Wanted: the magnet body of a spring-applied motor brake. Its coil must pull a steel armature back over 0.25 mm against 1,200 N of springs. Datum is the pole face, z rearward; angles count from the middle of the cable duct.

- Coil: 78.2 mm bore, 107.8 mm outside, 19 long, 24 V, 32 W. Leads in a 6 mm sleeve leave rearward at radius 47, 150°.
- Six springs, 12 mm across, 22.25 long when fitted, on a 124 mm circle, 30° and every 60°.
- Three 10 mm spacers with M5 screws reaching 11.6 mm in, same circle, 60° and every 120°.
- Behind, the motor's end casting at z 27: 140.1 mm pilot, three M6 screws at 75° and every 120°, a 5 mm dowel at 135°, all on 124 mm.
- Cable socket, 12 x 38 mm, at radius 67.5.
- A 55 mm bearing passes through the middle.

It runs at 120 °C. 1,500 yearly.

Flux decides the material: S235 is soft, magnetises easily and machines well. The body is turned as a pot, 140 mm outside and 27 mm long, zinc plated, with its pole face ground.

The bore is 57 mm, which lets the bearing through with 1 mm a side. The coil's groove runs from 78 to 108 mm and is 20 mm deep, so the coil lies 1 mm under the pole face. That leaves an inner pole of π/4 x (78² - 57²) = 2,230 mm². I estimate 2,200 N of pull across the new gap, still to be tested.

The spring pockets are 12.5 mm wide and 22 mm deep; the springs' last 0.25 mm is the air gap. They sit in the outer pole, with 1.75 mm of wall on either side. A notch 41 mm wide, starting 60 mm from the axis, clears the cable socket. The M5 and M6 threads are blind, and the lead hole opens into the groove's floor.

CAD program (FreeCAD, mm):

```python
"""Brake body. The pot of the brake's magnet; a pilot centres it in the rear housing, and a dowel clocks it"""

import math
import FreeCAD as App
import Part
from FreeCAD import Vector

DOWEL_D = 5
DOWEL_L = 12
PITCH = {3: 0.5, 4: 0.7, 5: 0.8, 6: 1, 8: 1.25}
DUCT_R = 67.5
DUCT_T = 12
DUCT_CORNER = 3
SOCKET_W = 38
SOCKET_ROOM = 1.5
WINDOW = (DUCT_T + 2 * SOCKET_ROOM, SOCKET_W + 2 * SOCKET_ROOM, DUCT_CORNER + SOCKET_ROOM)
BRAKE_NOTCH_R = 5.5
BRAKE_D = 140
BRAKE_BORE = 57
BRAKE_L = 27
GROOVE_ID, GROOVE_OD, GROOVE_DEPTH = 78, 108, 20
BRAKE_PCD = 124
SPACER_ANGLE = 60
SPACER_TAP = 13
BRAKE_SCREW_ANGLE, BRAKE_TAP, BRAKE_DOWEL_ANGLE = 75, 12, 135
SPRINGS = 6
SPRING_ANGLE = 30
SPRING_POCKET_D, SPRING_POCKET = 12.5, 22
BRAKE_LEAD_R = 47
BRAKE_LEAD_ANGLE = 150
BRAKE_LEAD_HOLE = 6.1


def polar(radius, angle):
    return radius * math.cos(math.radians(angle)), radius * math.sin(math.radians(angle))


def circle_of(pcd, count, first=0):
    return [polar(pcd / 2, first + 360 * k / count) for k in range(count)]


def slope(depth, angle):
    return depth * math.tan(math.radians(angle))


def chamfered(contour):
    """The contour's corners, with each chamfer as two points."""
    points = []
    for k, (r, z, *size) in enumerate(contour):
        if not size:
            points.append((r, z))
            continue
        for other in (contour[k - 1], contour[(k + 1) % len(contour)]):
            step = size[0] / math.dist((r, z), other[:2])
            points.append((r + (other[0] - r) * step, z + (other[1] - z) * step))
    return points


def turned(contour):
    """A turned shape: half of its section, closed, revolved about z."""
    points = [Vector(r, 0, z) for r, z in chamfered(contour)]
    half = Part.Face(Part.makePolygon(points + [points[0]]))
    return half.revolve(Vector(0, 0, 0), Vector(0, 0, 1), 360)


def groove(root_d, z, width, top_d):
    return turned([(root_d / 2, z), (top_d / 2, z), (top_d / 2, z + width), (root_d / 2, z + width)])


def tapped(size, depth):
    """A blind tapped hole below z = 0: the thread at its major diameter, then the drilled room under it."""
    core, drilled = (size - PITCH[size]) / 2, depth + 3 * PITCH[size]
    return turned([(0, 0), (size / 2, 0), (size / 2, -depth), (core, -depth), (core, -drilled), (0, -drilled - slope(core, 20))])


SPACERS = circle_of(BRAKE_PCD, 3, SPACER_ANGLE)
BRAKE_SCREWS = circle_of(BRAKE_PCD, 3, BRAKE_SCREW_ANGLE)
SPRING_SEATS = circle_of(BRAKE_PCD, SPRINGS, SPRING_ANGLE)
BRAKE_DOWEL, BRAKE_LEAD = polar(BRAKE_PCD / 2, BRAKE_DOWEL_ANGLE), polar(BRAKE_LEAD_R, BRAKE_LEAD_ANGLE)
BRAKE_OUTSIDE = [(BRAKE_BORE / 2, 0, 0.5), (BRAKE_D / 2, 0, 0.5), (BRAKE_D / 2, BRAKE_L, 0.8), (BRAKE_BORE / 2, BRAKE_L, 0.5)]
BRAKE_NOTCH_X = DUCT_R - WINDOW[0] / 2


def brake_notch():
    notch = Part.makeBox(WINDOW[1], WINDOW[1], BRAKE_L, Vector(BRAKE_NOTCH_X, -WINDOW[1] / 2, 0))
    upright = [e for e in notch.Edges if e.BoundBox.ZLength > BRAKE_L / 2]
    return notch.makeFillet(BRAKE_NOTCH_R, upright)


pot = turned(BRAKE_OUTSIDE)
pot = pot.cut(groove(GROOVE_ID, 0, GROOVE_DEPTH, GROOVE_OD))
pot = pot.cut(brake_notch())
for x, y in SPRING_SEATS:
    pot = pot.cut(Part.makeCylinder(SPRING_POCKET_D / 2, SPRING_POCKET, Vector(x, y, 0)))
spacer_hole = tapped(5, SPACER_TAP).rotated(Vector(0, 0, 0), Vector(1, 0, 0), 180)
for x, y in SPACERS:
    pot = pot.cut(spacer_hole.translated(Vector(x, y, 0)))
screw_hole = tapped(6, BRAKE_TAP)
for x, y in BRAKE_SCREWS:
    pot = pot.cut(screw_hole.translated(Vector(x, y, BRAKE_L)))
pot = pot.cut(Part.makeCylinder(DOWEL_D / 2, DOWEL_L / 2, Vector(*BRAKE_DOWEL, BRAKE_L - DOWEL_L / 2)))
pot = pot.cut(Part.makeCylinder(BRAKE_LEAD_HOLE / 2, BRAKE_L - GROOVE_DEPTH, Vector(*BRAKE_LEAD, GROOVE_DEPTH)))

result = pot
Part.show(result)
```
